- Joins the turning head of a small tracker to its fixed tower. The head's servo hangs upside down and turns itself on a horn that this part holds still.
- Datum: pan axis, y to the rear, z = 0 on the post tops, in mm.
- Tower: four posts with M3 threads at (±14, −21) and (±14, 10).
- Horn: cross, 1.5 thick, underside at z = 3. Hub 7 across; arm tips 4 wide, centred 7 out at the sides and 5.8 at front and rear. Holes for 1.2 screws at 7 and 5.6.
- A screw with a 3.8 head enters the servo's spline from below.
- Turning above: gear bosses within 8.9 of the axis, down to z = 7.8; servo case from z = 11.8.
- Loads: 0.127 N m of twist; 20 N pressed down 29.5 in front of the axis.
- 3,000 a year.

The twist is best taken by shape, not by tiny screws. The horn lies in a pocket cut to its outline with 0.1 mm of play and 1.2 mm deep, so the arms bear on its walls. That outline, with a ring and bosses round it, suits an ABS moulding.

The 20 N press tips the horn about the end of its front arm, 7.8 mm out: 20 × 21.7 = 434 N mm. The four screws share it, the rear one with about 19 N. Small bosses under the floor give each 1.2 mm screw the full 3 mm of depth, while the floor itself stays 1.6 mm thick.

The plate is 33.5 × 36.5 mm, hollow underneath, and stands on four corner bosses over the posts. Their holes are countersunk.

A ring 23 mm across encloses horn and gear bosses. It ends at z = 10, 1.8 mm under the turning case. A 4.2 mm centre hole passes the spline screw's head.

The part in build123d (millimetres):

```python
"""Foot."""

import math
from build123d import *

M3_HOLE = 3.2
FINE_PILOT = 0.9
DRAFT = 1.0
LEAD_IN = 0.3
TOWER_X, TOWER_Y, TOWER_AT = 28.0, 31.0, -5.5
SIDES = (0, 90, 180, 270)
HORN_HUB = 7.0
HORN_TIP = 4.0
CROSS_ARMS = (7.0, 5.8)
CROSS_SCREWS = (7.0, 5.6)
HORN_PLAY = 0.1
FOOT_W, FOOT_L, FOOT_T, FOOT_R, FOOT_EDGE = 33.5, 36.5, 3.0, 2.75, 0.5
FOOT_BOSS, FOOT_SINK = 6.4, 5.2  # corner bosses, and their countersinks
FOOT_WEB, FOOT_RIM = 1.6, 1.6
RING_D, RING_WALL, RING_TOP = 23.0, 1.5, 10.0
POCKET_H, CENTRE_HOLE, HORN_BOSS = 1.2, 4.2, 2.8
ON_FLOOR = (Align.CENTER, Align.CENTER, Align.MIN)
HANGING = (Align.CENTER, Align.CENTER, Align.MAX)


def slope(degrees):
    return math.tan(math.radians(degrees))


def corners(across, along, x=0.0, y=0.0):
    return [(x + i * across / 2, y + j * along / 2) for i, j in ((-1, -1), (1, -1), (1, 1), (-1, 1))]


TOWER = corners(TOWER_X, TOWER_Y, y=TOWER_AT)
CROSS_HOLES = [(CROSS_SCREWS[0], 0), (0, CROSS_SCREWS[1]), (-CROSS_SCREWS[0], 0), (0, -CROSS_SCREWS[1])]


def horn_outline(arms, grow=0.0):
    """Hub and tapered arms; arms: (angle, length to the middle of the tip)."""
    hub, tip = HORN_HUB / 2 + grow, HORN_TIP / 2 + grow
    with BuildSketch() as outline:
        Circle(hub)
        for angle, length in arms:
            with Locations(Rot(0, 0, angle)):
                Polygon((0, -tip - 0.6), (length, -tip), (length, tip), (0, tip + 0.6), align=None)
                with Locations((length, 0)):
                    Circle(tip)
    return outline.sketch


CROSS = [(angle, CROSS_ARMS[k % 2]) for k, angle in enumerate(SIDES)]

recess, ring_h = FOOT_T - FOOT_WEB, RING_TOP - FOOT_T
bore = RING_D / 2 - RING_WALL
with BuildPart() as foot:
    with BuildSketch(Plane.XY.offset(FOOT_EDGE)):
        with Locations((0, TOWER_AT)):
            RectangleRounded(FOOT_W, FOOT_L, FOOT_R)
        with Locations(*TOWER):
            Circle(FOOT_BOSS / 2)
    extrude(amount=FOOT_T - FOOT_EDGE)
    chamfer(foot.edges().group_by(Axis.Z)[-1], FOOT_EDGE)
    with BuildSketch():  # hollow underside
        with Locations((0, TOWER_AT)):
            Rectangle(FOOT_W - 2 * FOOT_RIM, FOOT_L - 2 * FOOT_RIM)
    extrude(amount=recess, mode=Mode.SUBTRACT)
    with Locations(*TOWER):
        Cylinder(FOOT_BOSS / 2, recess, align=ON_FLOOR)
    with Locations(*CROSS_HOLES):
        Cone(HORN_BOSS / 2, HORN_BOSS / 2 + recess * slope(DRAFT), recess, align=ON_FLOOR)
    with Locations((0, 0, FOOT_T)):
        Cone(RING_D / 2, RING_D / 2 - ring_h * slope(DRAFT), ring_h, align=ON_FLOOR)
    fillet([e for e in foot.edges().filter_by(GeomType.CIRCLE) if abs(e.radius - RING_D / 2) < 0.01], FOOT_EDGE)
    with Locations((0, 0, FOOT_T + POCKET_H)):
        Cone(bore, bore + ring_h * slope(DRAFT), ring_h, align=ON_FLOOR, mode=Mode.SUBTRACT)
    extrude(Pos(0, 0, FOOT_T) * horn_outline(CROSS, HORN_PLAY), amount=POCKET_H, mode=Mode.SUBTRACT)
    extrude(Pos(0, 0, FOOT_T + POCKET_H - LEAD_IN) * horn_outline(CROSS, HORN_PLAY), amount=LEAD_IN, taper=-30, mode=Mode.SUBTRACT)
    with BuildSketch():
        Circle(CENTRE_HOLE / 2)
        with Locations(*CROSS_HOLES):
            Circle(FINE_PILOT / 2)
        with Locations(*TOWER):
            Circle(M3_HOLE / 2)
    extrude(amount=FOOT_T, mode=Mode.SUBTRACT)
    with Locations(*[(x, y, FOOT_T) for x, y in TOWER]):
        Cone(M3_HOLE / 2, FOOT_SINK / 2, (FOOT_SINK - M3_HOLE) / 2, align=HANGING, mode=Mode.SUBTRACT)

result = foot.part
```
